The carton gripper has four parallel suction bars, 133 mm apart in pairs. Design the bar: it spreads vacuum to a foam pad glued beneath, and carries the carton.

Datum is the bar's middle, x along it, y across. With end covers it may be 900 mm long.

- Pad: 20 cells at x = -360 to 360 every 80, y = ±28. An uncovered cell may leak 2 m³/h at 250 mbar.
- Above: M6 screws at x = ±190 and ±246, y = ±26, from beams and brackets; they must not leak.
- Pipe spigots of 40 mm at x = ±345; an M30 x 1.5 hose fitting at x = 130; an M10 x 1 sensor port at x = 395.
- Ends: airtight covers, each on four M5 at y = ±57, 18.5 above and below mid-height.

Vacuum reaches 300 mbar, and a bar lifts 40 kg. Keep it light. We need 1,200 a year.

A long, light, airtight box with the same section throughout is an extrusion. At 1,200 bars a year the die pays, and 6063-T6 extrudes well into thin hollow sections. The bar is 130 x 55 mm, 3 mm under the pitch, and 830 long.

The floor is 4 mm thick. Over its 100 mm span, 300 mbar bends it with only 0.03 x 100² / (2 x 4²) = 9 MPa. Each cell gets one 2 mm hole, which passes about 1.5 m³/h when open.

The roof is 8 mm, to hold the hose and sensor threads. Under it run two ribs, 11 mm wide, at y = ±26, which make 17 mm of metal. The eight M6 holes end blind in them, so no screw opens the chamber.

Thick corners in the section take the covers' M5 threads. After extrusion the bar only needs sawing, drilling and tapping.

The part in build123d (millimetres):

```python
"""Vacuum bar."""

import math
from collections import namedtuple
from build123d import *

UP, DOWN = (0, 0, 1), (0, 0, -1)
REAM_STOCK = 0.3
EDGE_BREAK, CHAMFER_OFF = 0.5, 0.8  # on cut edges that a hand meets
PITCH = {3: 0.5, 4: 0.7, 5: 0.8, 6: 1, 8: 1.25, 10: 1.5, 12: 1.75, 16: 2, 20: 2.5}
TAP_DRILL = {3: 2.5, 4: 3.3, 5: 4.2, 6: 5, 8: 6.8, 10: 8.5, 12: 10.2, 16: 14, 20: 17.5}
Drilled = namedtuple("Drilled", "at along d depth tap thread pitch reamed", defaults=(0, 0, 0, False))
Bored = namedtuple("Bored", "at along d depth cored fit lead", defaults=(0, False, 0))
Faced = namedtuple("Faced", "low high along")
Slot = namedtuple("Slot", "at along wide depth")
Rim = namedtuple("Rim", "path level along opening", defaults=(False,))


def tapped(at, along, size, thread, through=False, pitch=0):
    step = pitch or PITCH[size]
    return Drilled(at, along, size - pitch if pitch else TAP_DRILL[size], thread + 3 * step, size, thread + (2 * step if through else 0), step)


def polar(r, angle, centre=(0, 0)):
    return centre[0] + r * math.cos(math.radians(angle)), centre[1] + r * math.sin(math.radians(angle))


def level(points, z):
    return [(x, y, z) for x, y in points]


def corners(x, y, centre=(0, 0)):
    return [(centre[0] + i * x, centre[1] + j * y) for i, j in ((1, -1), (1, 1), (-1, 1), (-1, -1))]


def arcs(path, inset=0.0):
    """An outline runs anticlockwise round circles (x, y, r), hollow where r is negative, on their common tangents.
    A bare radius between two circles is a blend that touches both. Gives start, middle, end and radius of each arc."""
    circles = []
    for k, item in enumerate(path):
        if not isinstance(item, tuple):
            a, b = path[k - 1], path[(k + 1) % len(path)]
            da, db, span = abs(a[2] - item), abs(b[2] - item), math.dist(a[:2], b[:2])
            turn = math.copysign(math.acos((da * da + span * span - db * db) / (2 * da * span)), item)
            item = (*polar(da, math.degrees(math.atan2(b[1] - a[1], b[0] - a[0]) + turn), a), item)
        circles.append(item)
    headings = []
    for a, b in zip(circles, circles[1:] + circles[:1]):
        sine = (a[2] - b[2]) / math.dist(a[:2], b[:2])
        headings.append(math.atan2(b[1] - a[1], b[0] - a[0]) + math.asin(sine if abs(sine) < 1 - 1e-9 else round(sine)))
    found = []
    for (x, y, r), first, last in zip(circles, headings[-1:] + headings, headings):
        sweep = (last - first) % math.tau if r >= 0 else -((first - last) % math.tau)
        found.append((*[(x + (r - inset) * math.sin(t), y - (r - inset) * math.cos(t)) for t in (first, first + sweep / 2, first + sweep)], r - inset))
    return found


def outline(path, z=0.0, inset=0.0):
    if len(path) == 1:
        return Wire([Edge.make_circle(path[0][2] - inset, Plane((*path[0][:2], z)))])
    parts, edges = arcs(path, inset), []
    for (start, middle, end, r), after in zip(parts, parts[1:] + parts[:1]):
        if r:
            edges.append(Edge.make_three_point_arc(*level((start, middle, end), z)))
        if math.dist(end, after[0]) > 1e-4:
            edges.append(Edge.make_line((*end, z), (*after[0], z)))
    return Wire(edges)


def prism(path, z0, z1):
    return Solid.extrude(Face(outline(path, z0)), (0, 0, z1 - z0))


def block(low, high):
    return Solid.make_box(*(abs(b - a) for a, b in zip(low, high)), Plane(tuple(map(min, low, high))))


def spun(profile):
    """A body of revolution about z, from points (r, z)."""
    return Solid.revolve(Face(Wire.make_polygon([(r, 0, z) for r, z in profile])), 360, Axis.Z)


def rim_plane(rim):
    return Plane.ZX if rim.along[1] else Plane.XY


def rim_cutter(rim):
    way, side = sum(rim.along), -1 if rim.opening else 1
    z0, z1, inside, outside = rim.level - way * EDGE_BREAK, rim.level + way * (EDGE_BREAK + CHAMFER_OFF), 2 * side * EDGE_BREAK, -side * CHAMFER_OFF
    if len(rim.path) == 1:
        x, y, r = rim.path[0]
        return Pos(x, y) * spun([(r - inside, z0), (r - outside, z0), (r - outside, z1)])
    slope, wall = (Solid.make_loft([outline(rim.path, z0, a), outline(rim.path, z1, b)], ruled=True) for a, b in ((inside, outside), (2 * outside, 2 * outside)))
    return slope - wall if rim.opening else wall - slope


def cutters(feature):
    """The solids that a machined feature takes away."""
    if isinstance(feature, Rim):
        return [rim_plane(feature) * rim_cutter(feature)]
    if isinstance(feature, Faced):
        return [block(feature.low, feature.high)]
    if isinstance(feature, Slot):
        start, end = map(Vector, feature.at)
        return [Plane(start, x_dir=end - start, z_dir=feature.along) * prism([(x, 0, feature.wide / 2) for x in (0, (end - start).length)], 0, feature.depth)]
    r = feature.d / 2
    if isinstance(feature, Bored):
        mouth = [(r + feature.lead, 0), (r, feature.lead)] if feature.lead else [(r, 0)]
        profile = [(0, 0), *mouth, (r, feature.depth), (0, feature.depth)]
    else:
        major = [(feature.tap / 2, -1), (feature.tap / 2, feature.thread), (r, feature.thread)] if feature.tap else [(r, -1)]
        if feature.reamed:
            r -= REAM_STOCK / 2
            major += [(feature.d / 2, feature.depth - 0.5), (r, feature.depth - 0.5)]
        profile = [(0, -1), *major, (r, feature.depth), (0, feature.depth + 0.6 * r)]
    tool = spun(profile)
    return [tool.moved(Plane(at, z_dir=feature.along).location) for at in feature.at]


def machine(features):
    """Cuts the features from the part that is being built."""
    for feature in features:
        add(cutters(feature), mode=Mode.SUBTRACT)


CROSS_BEAM = (60, 30)
CROSS_AT = (-190, 190)
BAR_W = 130
BAR_H = 55
BAR_LONG = 830
BAR_ROOF = 8
BAR_WALL = 4
BAR_RIB_AT, BAR_RIB = 26, (11, 17)  # two ribs under the roof take blind threads, so that no screw enters the chamber
BAR_SCREWS = corners(BAR_W / 2 - 8, BAR_H / 2 - 9)
SUCTION_AT = [(80 * k - 360, y) for k in range(10) for y in (-28, 28)]
SUCTION_D = 2
BEND_AT = (-345, 345)
BEND_SPIGOT = 40
FEED_AT = 130
SENSE_AT = 395
CORNER_HOLE_AT = 26


def bar_section():
    """Outside and chamber of the extruded bar, about its middle."""
    w, h, wall = BAR_W / 2, BAR_H / 2, BAR_WALL
    side = [(w - 2, -h), (w, 2 - h), (w, -6), (w - 1.5, -4), (w - 1.5, 4), (w, 6), (w, h - 2), (w - 2, h)]
    room = [(w - 15, wall - h), (w - 15, 15 - h), (w - wall - 1, 15 - h), (w - wall - 1, h - 15), (w - 15, h - 15), (w - 15, h - BAR_ROOF)]
    outer, inner = BAR_RIB_AT + BAR_RIB[0] / 2, BAR_RIB_AT - BAR_RIB[0] / 2
    room += [(outer, h - BAR_ROOF), (outer, h - BAR_RIB[1]), (inner, h - BAR_RIB[1]), (inner, h - BAR_ROOF)]
    return [half + [(-y, z) for y, z in half[::-1]] for half in (side, room)]


CORNER_SCREW_X = CROSS_AT[1] + CROSS_BEAM[0] / 2 + CORNER_HOLE_AT
BAR_CUTS = [Drilled(level(SUCTION_AT, -BAR_H / 2), UP, SUCTION_D, BAR_WALL + 1),
            Drilled([(x, 0, BAR_H / 2) for x in BEND_AT], DOWN, BEND_SPIGOT, BAR_ROOF + 1),
            tapped([(FEED_AT, 0, BAR_H / 2)], DOWN, 30, BAR_ROOF, True, 1.5),
            tapped([(SENSE_AT, 0, BAR_H / 2)], DOWN, 10, BAR_ROOF, True, 1),
            tapped([(x, y, BAR_H / 2) for x in (*CROSS_AT, -CORNER_SCREW_X, CORNER_SCREW_X) for y in (-BAR_RIB_AT, BAR_RIB_AT)], DOWN, 6, 11.5)._replace(depth=13.5),
            *[tapped([(side * BAR_LONG / 2, y, z) for y, z in BAR_SCREWS], (-side, 0, 0), 5, 14) for side in (1, -1)]]

outside, chamber = bar_section()
with BuildPart() as bar:
    with BuildSketch(Plane.YZ):
        Polygon(*outside, align=None)
        Polygon(*chamber, align=None, mode=Mode.SUBTRACT)
    extrude(amount=BAR_LONG / 2, both=True)
    machine(BAR_CUTS)

result = bar.part
```
